This sheet closes the front of a robot pedestal's cover and carries nothing but its own weight and a leaning person. Distances are forward from the column's axis, heights from the floor. It fits between two side sheets that stand 531.2 mm apart inside. Their front edges run from 445 mm forward at 885 mm height, down a slope to 870 mm forward at 140 mm height, then straight down to 38 mm. Above, it meets the cover's top sheet, whose lip ends at 445 mm forward and 885 mm height. Behind its lower end lies the edge of a steel base plate, 866 mm forward, between 42 and 58 mm height. The seams with the side sheets are closed and smooth, and the hall is wiped down but dry. 500 covers are made each year.

Two flat faces meet at the front, and I make them from one sheet with a single bend of about 30°. Two sheets would add a weld 531 mm long in the most visible place.

The material is 304, 1.9 mm thick. It needs no paint, so its seams can be welded and dressed afterwards. The bend's inside radius is 2 mm. Together with the side sheets it stiffens the slope, which is 857 mm long.

The sheet is 531.2 mm wide and stands between the side sheets, so the corner seams lie along straight edges that a welder can follow. Its upper edge stops 0.3 mm below the top sheet's lip, so the cover closes even when the bends are slightly long. The lower edge reaches 4 mm below the base plate's underside and hides its edge, with 2 mm of air between them. There are no holes.

The part in CadQuery (millimetres):

```python
"""Front panel."""

import math
import cadquery as cq

CABINET_X, CABINET_TOP = (-200, 335), 900
CABINET_Y, SKIRT_Y, SKIRT_Z = (-445, 385), (-870, 980), 140
SKIN_T, SKIN_R, LIP = 1.9, 2, 15
BASE_Z = 42
SKIRT_LAP = 4
INSIDE_X = (CABINET_X[0] + SKIN_T, CABINET_X[1] - SKIN_T)

HOOD_W = INSIDE_X[1] - INSIDE_X[0]
FRONT_LINE = [(CABINET_Y[0], CABINET_TOP - LIP - 0.3), (SKIRT_Y[0], SKIRT_Z), (SKIRT_Y[0], BASE_Z - SKIRT_LAP)]


def make_front_panel():
    top, bend, foot = FRONT_LINE
    lean = math.atan2(top[0] - bend[0], top[1] - bend[1])  # from the vertical
    inner_top = (top[0] + SKIN_T * math.cos(lean), top[1] - SKIN_T * math.sin(lean))
    inner_bend = (bend[0] + SKIN_T, bend[1] - SKIN_T * math.tan(lean / 2))
    inner_foot = (foot[0] + SKIN_T, foot[1])
    mid_x = sum(INSIDE_X) / 2
    return (
        cq.Workplane("YZ", origin=(INSIDE_X[0], 0, 0))
        .polyline([top, bend, foot, inner_foot, inner_bend, inner_top])
        .close()
        .extrude(HOOD_W)
        .edges(cq.selectors.NearestToPointSelector((mid_x, *bend)))
        .fillet(SKIN_R + SKIN_T)
        .edges(cq.selectors.NearestToPointSelector((mid_x, *inner_bend)))
        .fillet(SKIN_R)
    )


result = make_front_panel()
```
